- Carries one lift motor of a drone on the end of a carbon tube, inside a thin plastic pod that must bear no load.
- Datum: where the motor's axis crosses the tube's axis; x points away from the tube, z up.
- Tube: 40 mm outside, 38 inside, with a glass veil that keeps its carbon off the metal, ending at x = -34, with a 3.2 mm hole underneath, 9 mm from its end. Three leads, up to 3.6 mm thick, come out of it.
- Motor: base 50 mm across at z = 10, four M3 threads on a 25 mm circle at 45 degrees to x, screws from below. Its air slots lie 18 mm from its axis, along x and y; they must breathe, and the phase leads come down through the outer one. From z = 14.5 up the motor's bell turns, 60 mm across.
- Load: 30 N up and 0.72 N·m about z.
- Room: a pod 85 mm across inside. A speed controller fills |x| < 24, |y| < 12 below z = -15.
- Rain gets in. 800 a year.

The lift acts only 34 mm from the tube's end, about 1 N·m, so the shape is ruled by air, leads and access. I use a shelf on two cheeks, like a small wall bracket. It is investment-cast in A356 and aged to T6, which gives thin walls and openings in one piece.

The shelf is 3 mm thick and 29 mm wide, narrower than the motor, so the side slots stay open. It ends short of the outer slot, and a window frees most of the inner one. The cheeks are 2 mm thick and 20.5 mm deep at the root, where they see under 4 MPa, and they stay above the controller.

A spigot, 18 mm long and milled to 37.8, is glued into the tube with a 0.1 mm gap. A rib in its bore takes a 3 mm pin through the tube's hole, in case the bond fails. An opening in the flange lets the leads out. The motor's face and its holes are milled in one set-up.

The part in CadQuery (millimetres):

```python
"""Motor seat."""

import cadquery as cq

BOND = 0.1  # glue gap
TUBE_D, TUBE_BORE = 40, 38  # the carbon tube, outside and inside
TUBE_SEAT_D = TUBE_BORE - 2 * BOND
CAST_R = 1  # in the castings' inside corners
TUBE_LAP = 18
BRANCH_BORE = 35
LAP_PIN = (3, 5)
LAP_RIB_R = 5
BRANCH_END = -34
SEAT_T, SEAT_W, SEAT_WALL, SEAT_EYE, SEAT_FLANGE_D = 3, 29, 2, 11, 42
SEAT_PAD_X = -16
SEAT_PAD_T = 0.5
SEAT_CORNER_R = 5
SEAT_CABLE_WAY, SEAT_AIR_WAY = (22, 14), (10, 18)
LEAD_IN = 0.5
MOTOR_HOLES = 25
MOTOR_Z = 10  # above the tube's axis
CLEAR = {2: 2.4, 2.5: 2.9, 3: 3.4, 4: 4.3}  # clearance holes for screws

SEAT_ROOT, SEAT_UNDER = BRANCH_END + SEAT_WALL, MOTOR_Z - SEAT_T


def tube_end():
    """The end of the tube in the pod; the tube runs back along -x."""
    return cq.Workplane("YZ", origin=(BRANCH_END, 0, 0))


def lap_spigot():
    """For the carbon tube, on its shoulder."""
    return tube_end().circle(TUBE_SEAT_D / 2).extrude(-TUBE_LAP).edges("<X").chamfer(LEAD_IN)


def lap_core(beyond):
    """The spigot's bore, less the pin's rib, from its shoulder to that far past its end."""
    rib = (
        tube_end()
        .center(0, LAP_PIN[1] - TUBE_D / 2 - LAP_RIB_R)
        .circle(LAP_RIB_R)
        .extrude(-(TUBE_LAP + beyond))
    )
    core = tube_end().circle(BRANCH_BORE / 2).extrude(-(TUBE_LAP + beyond)).cut(rib)
    return core.edges(">X or (|X and <Z)").fillet(CAST_R / 2)


def seat_shelf():
    """The motor's shelf, with its eye and air way, thinner behind the motor."""
    under = cq.Workplane("XY", origin=(0, 0, SEAT_UNDER))
    eye = under.circle(SEAT_EYE / 2).extrude(SEAT_T)
    air_way = (
        cq.Workplane("XY", origin=(SEAT_PAD_X - SEAT_AIR_WAY[0] / 2, 0, SEAT_UNDER))
        .rect(*SEAT_AIR_WAY)
        .extrude(SEAT_T)
        .edges("|Z")
        .fillet(3)
    )
    pad = cq.Workplane("XY", origin=(SEAT_ROOT, 0, MOTOR_Z - SEAT_PAD_T)).box(
        SEAT_PAD_X - SEAT_ROOT, SEAT_W, SEAT_T, centered=(False, True, False)
    )
    return (
        cq.Workplane("XY", origin=(SEAT_ROOT, 0, SEAT_UNDER))
        .box(SEAT_W / 2 - SEAT_ROOT, SEAT_W, SEAT_T, centered=(False, True, False))
        .edges("|Z and >X")
        .fillet(SEAT_CORNER_R)
        .cut(eye)
        .cut(air_way)
        .cut(pad)
    )


def seat_cheek(side):
    return (
        cq.Workplane("XZ", origin=(0, side * (SEAT_W - SEAT_WALL) / 2, 0))
        .polyline([(SEAT_ROOT, SEAT_UNDER), (SEAT_ROOT, -SEAT_W / 2 + 1), (0, SEAT_UNDER - 2), (0, SEAT_UNDER)])
        .close()
        .extrude(SEAT_WALL / 2, both=True)
    )


def in_root_corner(e):
    """The long edges where the shelf and cheeks meet the flange and each other."""
    c = e.Center()
    return (
        e.geomType() == "LINE"
        and e.Length() > SEAT_W / 2
        and BRANCH_END < c.x < 0
        and (abs(c.x - SEAT_ROOT) < 1e-3 or abs(c.z - SEAT_UNDER) < 1e-3)
    )


def seat_casting():
    """A shelf on two cheeks, on a spigot that is bonded into the tube."""
    cable_way = tube_end().center(0, -SEAT_CABLE_WAY[1] / 4).slot2D(*SEAT_CABLE_WAY).extrude(SEAT_WALL)
    return (
        tube_end()
        .circle(SEAT_FLANGE_D / 2)
        .extrude(SEAT_WALL)
        .union(lap_spigot())
        .cut(lap_core(1))
        .cut(cable_way)
        .union(seat_shelf())
        .union(seat_cheek(-1))
        .union(seat_cheek(1))
        .edges()
        .filter(in_root_corner)
        .fillet(CAST_R)
    )


seat_holes = (
    cq.Workplane("XY", origin=(0, 0, MOTOR_Z))
    .polarArray(MOTOR_HOLES / 2, 45, 360, 4)
    .circle(CLEAR[3] / 2)
    .extrude(-(SEAT_T + 1))
)
lap_pin_hole = (
    cq.Workplane("XY", origin=(BRANCH_END - TUBE_LAP / 2, 0, -TUBE_D / 2))
    .circle(LAP_PIN[0] / 2)
    .extrude(LAP_PIN[1] + 1)
)

result = seat_casting().cut(seat_holes).cut(lap_pin_hole)
```
